An attendant walking behind the wearer of an exoskeleton needs its controls in one place on the hip frame. Design their housing. Datum: the stop button's axis, and the housing's face toward the wearer.

- Mounting: a level tube, 25.4 mm across, its axis 28 mm above the button's and 14.2 mm from that face, on the wearer's side. M5 bolts cross it 7 mm either side of the middle.
- Stop button: faces rearward on a separate 2 mm cover. It needs a 20 mm wide nut and reaches 18 mm inside.
- Two 12 mm push buttons, 14 mm bezels, reaching 23 mm in from their panel's outer face, and a 5 mm lamp: all seen from above.
- One 4 mm lead, in a grommet for a 6 mm hole and 3 mm panel.
- A slap of 200 N on the stop. Indoor dust.
- Ten a year.

At ten a year a mould is out of the question, so the pod is printed from PA12 powder, with saddle, posts and walls in one piece.

It is an open box, 60 mm high, 42 wide and 43 deep. The height comes from the buttons: those in the top wall reach 23 mm down, and the stop's nut needs 10 mm round its axis, so 6 mm is left between them. The push buttons sit one behind the other, 18 mm apart, which parts their bezels by 4 mm. Lamp and lead go beside them.

The two push buttons look alike, and one of them frees the wearer's knees: pressed in mistake for the start button, it lets them give under load. So the top wall has the words START and KNEES beside their bezels, in letters 3 mm high, sunk 0.5 mm and filled with white. Only 8 mm of flat wall is free there, so the words run from back to front, each about 14 mm long. Letters 4 mm high would make them about 19 mm long, and with the buttons 18 mm apart they would run together.

The top and side walls are 3 mm, as the grommet asks. The floor is 4.5 mm, since the bolts clamp it and a slap levers on it. A saddle curved to the tube keeps the pod from rocking. Two corner posts take threaded inserts for the cover.

The model, in CadQuery:

```python
"""Stop pod. Sits on the hip frame behind the right hip; x points down. Its top carries the start button, the knees' release and the lamp."""

import cadquery as cq

CLEAR = {2.5: 2.9, 3: 3.4, 4: 4.5, 5: 5.5}
INSERT_LENGTH = {3: 4, 4: 6}
INNER_D = 25.4
GROMMET_HOLE = 6
POD = (60, 42, 43)
POD_WALL = 3
POD_FLOOR = 4.5
POD_R = 4
POD_DOWN = 28
POD_FEET = (-7, 7)
POD_SADDLE = (20, 30, 1.5)
POD_BUTTON, POD_BUTTON_Y, POD_BUTTON_Z, POD_LAMP, POD_LAMP_AT = 12, 2, {"Knee release button": 16, "Start button": 34}, 5, (-12, 24)
POD_WORDS, WORD_ASIDE, WORD_SIZE, WORD_SUNK = {"Knee release button": "KNEES", "Start button": "START"}, 11, 4.2, 0.5  # this font size gives capitals 3 high


def insert_hole(at, d):
    """For a heat-set insert, with room under it for the screw's tip."""
    return at.cboreHole(d + 0.4, d + 1, INSERT_LENGTH[d], INSERT_LENGTH[d] + 2)


POD_TOP = POD[1] / 2 - POD[0]  # from the stop button
POD_SCREWS = [(POD_TOP + POD_R, POD[1] / 2 - POD_R), (POD[1] / 2 - POD_R, POD_R - POD[1] / 2)]
POD_LEAD = cq.Plane((POD_TOP, POD_LAMP_AT[0], 11), (0, 0, 1), (-1, 0, 0))
POD_LIGHT = cq.Plane((POD_TOP, *POD_LAMP_AT), (0, 0, 1), (-1, 0, 0))
POD_BUTTONS = {name: cq.Plane((POD_TOP, POD_BUTTON_Y, z), (0, 1, 0), (-1, 0, 0)) for name, z in POD_BUTTON_Z.items()}


def pod_block(z=0, inset=0):
    return (
        cq.Workplane("XY", origin=(POD_TOP + POD[0] / 2, 0, z))
        .rect(POD[0] - 2 * inset, POD[1] - 2 * inset)
        .extrude(POD[2])
        .edges("|Z")
        .fillet(POD_R - inset)
    )


posts = cq.Workplane("XY", origin=(0, 0, POD_FLOOR)).pushPoints(POD_SCREWS).circle(POD_R).extrude(POD[2])
pod = pod_block().cut(pod_block(POD_FLOOR, POD_WALL).cut(posts))
pod = insert_hole(pod.copyWorkplane(cq.Workplane("XY", origin=(0, 0, POD[2]))).pushPoints(POD_SCREWS), 3)

# saddle on the tube
saddle_height = POD_SADDLE[2] + 3.5
tube = (
    cq.Workplane("XZ", origin=(-POD_DOWN, 0, -POD_SADDLE[2] - INNER_D / 2))
    .circle(INNER_D / 2)
    .extrude(POD[1] / 2, both=True)
)
saddle = (
    cq.Workplane("XY", origin=(-POD_DOWN, 0, -saddle_height))
    .box(*POD_SADDLE[:2], saddle_height, centered=(True, True, False))
    .cut(tube)
)
pod = (
    pod.union(saddle)
    .copyWorkplane(cq.Workplane("XY", origin=(0, 0, POD_FLOOR)))
    .pushPoints([(-POD_DOWN, y) for y in POD_FEET])
    .hole(CLEAR[5], INNER_D)
)

for plane, d in ((POD_LEAD, GROMMET_HOLE), (POD_LIGHT, POD_LAMP + 0.2), *((button, POD_BUTTON + 0.2) for button in POD_BUTTONS.values())):
    pod = pod.copyWorkplane(cq.Workplane(plane)).hole(d, POD_WALL)

for name, plane in POD_BUTTONS.items():  # its word beside each bezel, to be filled with white
    word = cq.Compound.makeText(POD_WORDS[name], WORD_SIZE, WORD_SUNK, kind="bold")
    word = word.translate(word.BoundingBox().center * -1)
    place = plane.location * cq.Location((WORD_ASIDE, 0, -WORD_SUNK / 2), (0, 0, 1), 90)
    pod = pod.cut(cq.Workplane(obj=word.moved(place)))

result = pod
```
